The floor rail of our palletizing robot is made in two modules that are bolted end to end on site. Each module has two hollow beams, 200 mm high, whose inner faces stand 550 mm apart. I need the cross-piece that ties the beams at the joint end and draws the module against its neighbour. An identical piece on the other module meets it face to face, flush with the beam ends.

Heights are from the floor: the beams run from 19 to 219 mm, and a plate under the cable tray closes the space above 145 mm. If the carriage runs into its end stop with 44 kN, the floor anchors take at least half; count on a pull of 22 kN along the rail at the joint. The modules must come apart again. Indoors, dusty. 400 a year.

The joint needs a flat face, a way to pull two such faces together, and enough depth not to bend. A sawn length of S235 flat bar, 90 x 20 mm, gives all three; cut to 550 mm, it fits between the beams and is welded to them.

Four 17.5 mm holes for M16 bolts lie at mid-height, 150 and 220 mm either side of the middle. Keeping them near the ends shortens the lever to the welds. Half the pull, 11 kN, acts at each end on a mean lever of 90 mm: 0.99 kN m on a section modulus of 6,000 mm³ is 165 MPa, below the 225 MPa yield of S235 over 16 mm thick. The bolts see 5.5 kN each. The 90 mm height stays under the tray's plate. Sawing and drilling need no tooling, and the bar is painted after welding.

CAD program (FreeCAD, mm):

```python
"""Joint bar. The origin of the finished bar is its middle, which is welded 96.6 above the floor; its x runs across the rail."""

import FreeCAD as App
import Part
from FreeCAD import Vector

LEFT = Vector(0, 1, 0)

CLEARANCE = {3: 3.4, 4: 4.5, 5: 5.5, 6: 6.6, 8: 9, 10: 11, 12: 13.5, 16: 17.5, 24: 25}
BEAM, BEAM_Y = (150, 200, 8, 12), 350  # width, height, wall, corner
JOINT_BAR = (20, 90)


def make_bar(length, width, height, cuts):
    """A flat bar, centred, along x."""
    bar = Part.makeBox(length, width, height, Vector(-length / 2, -width / 2, -height / 2))
    return bar.cut(cuts)


JOINT_BAR_CUTS = [
    Part.makeCylinder(CLEARANCE[16] / 2, JOINT_BAR[0], Vector(x, -JOINT_BAR[0] / 2, 0), LEFT)
    for x in (-220, -150, 150, 220)
]
TIE_LENGTH = 2 * BEAM_Y - BEAM[0]

result = make_bar(TIE_LENGTH, *JOINT_BAR, cuts=JOINT_BAR_CUTS)
Part.show(result)
```
